- Purpose: draw heat from a small toy motor, about 1.5 W when cruising, into the air under a vented roof.
- Datum: motor axis; z = 0 is the sink's near end limit, and the motor runs on to z = −23.6; mm.
- Motor can: steel, 24 across its round top and bottom, 18.3 across its flat front and rear; the rear flat faces 17 degrees upward. Thermal paste is allowed.
- Beyond the can: a wiring board 22.4 across, centred 1 mm forward of the axis. Don't touch it.
- Housing: radius 13 round the can, narrowing to 12.6 at its end wall, z = −32.5. Above the axis there is a square room 22.4 wide and 13.2 high. Air enters low at the rear and leaves through five slots in the roof's far end; three more, from z = −13.5 to −21, are mostly covered by tape. Each row is spaced 5.5 and centred over the axis.
- It goes on from the far end, before the board.
- 100,000 yearly.

With about 1 mm between can and housing, a finned block won't fit, but thin strip will. The sink is 0.5 mm aluminium, stamped flat in a progressive die and then wrapped into a C.

The C spans 260 degrees, with an inside radius of 11.9 mm against the can's 12. It therefore springs on and holds itself, with no screw or glue. Its band is 14 mm long and touches both round faces, about 260 mm² each, through the paste. The opening leaves the rear flat bare to the incoming air.

Four fins, each 3 mm wide, run on from the band to a total length of 32 mm. They pass outside the board and end near the roof's far slots, where the warm air leaves. Three follow the can's curve; the fourth continues the straight lip at the C's upper end. Slots between the fins let air through.

CAD program (CadQuery, mm):

```python
"""Heat sink. Its origin lies on the motor's axis, at the band's near end; x points squarely out of the can's rear flat, 17 degrees above the housing's level. It is sprung onto the can over thermal paste."""

from math import cos, degrees, radians, sin
import cadquery as cq


def polar(radius, angle, about=(0, 0)):
    return about[0] + radius * cos(radians(angle)), about[1] + radius * sin(radians(angle))


CAN_D = 24
SINK_T, SINK_PINCH = 0.5, 0.1
SINK_R = CAN_D / 2 - SINK_PINCH
SINK_START, SINK_WRAP, SINK_LIP, SINK_TOE = 50, 260, 5.5, 1.5  # it covers both round faces and leaves the rear flat bare
SINK_L = 32
SINK_BAND = 14
SINK_HOLE_D = 3
FIN_W, FIN_ANGLES = 3, (62, 88, 114)  # the fourth fin runs on from the lip; all lie between the roof's slots


def sink_arc(start, wrap, length):
    """A part of the heat sink that follows the can."""
    outside, inside = ([polar(r, start + k * wrap / 2) for k in range(3)] for r in (SINK_R + SINK_T, SINK_R))
    return (
        cq.Workplane("XY")
        .moveTo(*outside[0])
        .threePointArc(outside[1], outside[2])
        .lineTo(*inside[2])
        .threePointArc(inside[1], inside[0])
        .close()
        .extrude(-length)
    )


def sink_lip(angle, start, end, length):
    """A straight part of the heat sink, on the tangent at that angle."""
    return (
        cq.Workplane("XY")
        .transformed(rotate=(0, 0, angle))
        .moveTo(SINK_R, start)
        .rect(SINK_T, end - start, centered=False)
        .extrude(-length)
    )


fin_wrap = degrees(FIN_W / SINK_R)
sink = (
    sink_arc(SINK_START, SINK_WRAP, SINK_BAND)
    .union(sink_lip(SINK_START, -SINK_LIP, 0, SINK_BAND))
    .union(sink_lip(SINK_START + SINK_WRAP, 0, SINK_TOE, SINK_BAND))
)
for angle in FIN_ANGLES:
    sink = sink.union(sink_arc(angle - fin_wrap / 2, fin_wrap, SINK_L))
sink = sink.union(sink_lip(SINK_START, -SINK_LIP, FIN_W - SINK_LIP, SINK_L))

hole = (
    cq.Workplane("YZ", origin=(-SINK_R, 0, -SINK_BAND / 2))
    .circle(SINK_HOLE_D / 2)
    .extrude(2 * SINK_T, both=True)
)

result = sink.cut(hole)
```
